A spraying drone carries a forward camera on the outside of its nose wall, and this part holds it there. Taking the centre of the wall's mounting face as datum, the wall has M3 threads 22 mm to each side and a 10 mm cable hole in the middle; the camera is 92 mm wide, 36 high and 24 deep, weighs 77 g, and has one M3 thread in the centre of each end face, which must sit 17 mm out from the wall. The camera's lead leaves from its back, its aim must be adjustable up and down, and the part lives in spray mist and is hosed down; 3,000 are needed a year.

The camera is held by its two ends and the wall offers two screws in a row, so a simple U does the job: a back on the wall and an ear at each end. I cut it from 1.5 mm 5052-H32 sheet by laser, bend it twice and anodise it against the spray. At three times its weight the camera pulls with only 2.3 N, so this sheet is ample.

The inside width is 92 mm to match the camera. The ears reach 24 mm, which leaves metal round the 3.4 mm holes at 17 mm. With one screw per ear, the camera tilts for aiming before the screws are tightened. At 17 mm the camera's back stands 5 mm off the wall, so the M3 button heads, 3.2 mm high with the sheet, clear it. A 10 mm hole in the back continues the cable hole. The bracket is 18 mm high, half the camera's height.

The model, in build123d:

```python
"""Camera bracket."""

from collections import namedtuple
from build123d import *

CAMERA = (92, 36, 24)
CAMERA_SCREW = 22
CAMERA_STAND = 5
BRACKET_T = 1.5
Bore = namedtuple("Bore", "at along d depth kind", defaults=["plain"])


def polygon(points, plane=Plane.XY, r=0):
    with BuildSketch(plane) as sketch:
        Polygon(*points, align=None)
        if r:
            fillet(sketch.vertices(), r)
    return sketch.sketch


def turned(points):
    """A solid of revolution about z, from (radius, z)."""
    return Solid.revolve(polygon(points, Plane.XZ).face(), 360, Axis.Z)


def drilled(holes):
    """What the drills take out, with their points."""
    return [Plane(h.at, z_dir=h.along) * turned([(0, -1), (h.d / 2, -1), (h.d / 2, h.depth), (0, h.depth + 0.3 * h.d * (h.kind == "plain"))]) for h in holes]


def machined(blank, holes):
    with BuildPart() as piece:
        add(blank)
        for cutter in drilled(holes):
            add(cutter, mode=Mode.SUBTRACT)
    return piece.part


def channel(width, height, reach):
    """A bent U of that inside width, its back on z = 0."""
    t, half = BRACKET_T, width / 2
    with BuildPart() as bracket:
        with BuildSketch(Plane.XZ) as section:
            Polygon((-half - t, reach), (-half - t, 0), (half + t, 0), (half + t, reach), (half, reach), (half, t), (-half, t), (-half, reach), align=None)
            fillet(section.vertices().group_by(Axis.Y)[1], t)
            fillet(section.vertices().group_by(Axis.Y)[0], 2 * t)
        extrude(amount=height / 2, both=True)
    return bracket.part


CAMERA_YOKE = (CAMERA[0], 18, 24, [(-CAMERA_SCREW, 3.4), (0, 10), (CAMERA_SCREW, 3.4)], [(0, CAMERA_STAND + CAMERA[2] / 2)])


def yoke(width, height, reach, back, ears):
    holes = [Bore((x, 0, 0), (0, 0, 1), d, BRACKET_T) for x, d in back] + [Bore((-width, y, z), (1, 0, 0), 3.4, 2 * width) for y, z in ears]
    return machined(channel(width, height, reach), holes)


result = yoke(*CAMERA_YOKE)
```
